Each of a roller table's four feet needs a base that spreads 2,400 N on a concrete floor and can be turned by hand to set the height. With the floor and the foot's axis as datum, a 20 mm threaded rod stands upright on the axis, its lower end 3 mm above the floor, and a post 70 mm across comes down round it, at the lowest setting to 21 mm above the floor. The installer fixes the base with two M8 anchors whose studs must clear that post, and it may reach no more than 85 mm from the axis; chips and coolant lie about, and 4,000 are needed a year.

A round plate suits a foot that is turned to set it. It is S235, 110 mm across and 8 mm thick, laser-cut, deburred, and powder coated after welding. It presses on the floor with about 0.3 MPa.

The centre hole is 20.4 mm, so the rod drops in with 0.2 mm all round. Since the rod ends 3 mm above the floor, the hole leaves a recess underneath for the weld, and the base still stands flat.

The two anchor holes lie 82 mm apart across the axis. An M8 stud centred there clears the post by 2 mm, but its nut reaches under the post's rim and needs height there. At the lowest setting the rim is 13 mm above the plate. Washer and nut take 8.4 mm, but the nut must first pass over the stud's end, about 10 mm up, and that takes 17 mm; so the foot can be anchored only from 4 mm above the lowest setting. The holes are 11 mm, which forgives 1.5 mm of error in the drilled floor and still keeps the stud off the post, and 8.5 mm of plate remains outside them.

So the plate as drawn misses the brief in the lowest 4 mm of its range, where its anchor nuts can't be started. The holes must move out to 90 mm apart: a washer 16 mm across, and the nut on it, then come down beside the post with 2 mm to spare, or 0.5 mm at the worst error in the floor. The plate must grow to 118 mm to keep 8.5 mm outside the holes; it then reaches 59 mm from the axis, of the 85 mm allowed.

CAD program (CadQuery, mm):

```python
"""Foot disc."""

import cadquery as cq

DISC_D, DISC_T = 110, 8
ANCHOR_D, ANCHOR_SPAN = 11, 82
ROD_D = 20
ROD_PLAY = 0.2

result = (
    cq.Workplane("XY")
    .circle(DISC_D / 2)
    .circle(ROD_D / 2 + ROD_PLAY)
    .pushPoints([(-ANCHOR_SPAN / 2, 0), (ANCHOR_SPAN / 2, 0)])
    .circle(ANCHOR_D / 2)
    .extrude(DISC_T)
)
```
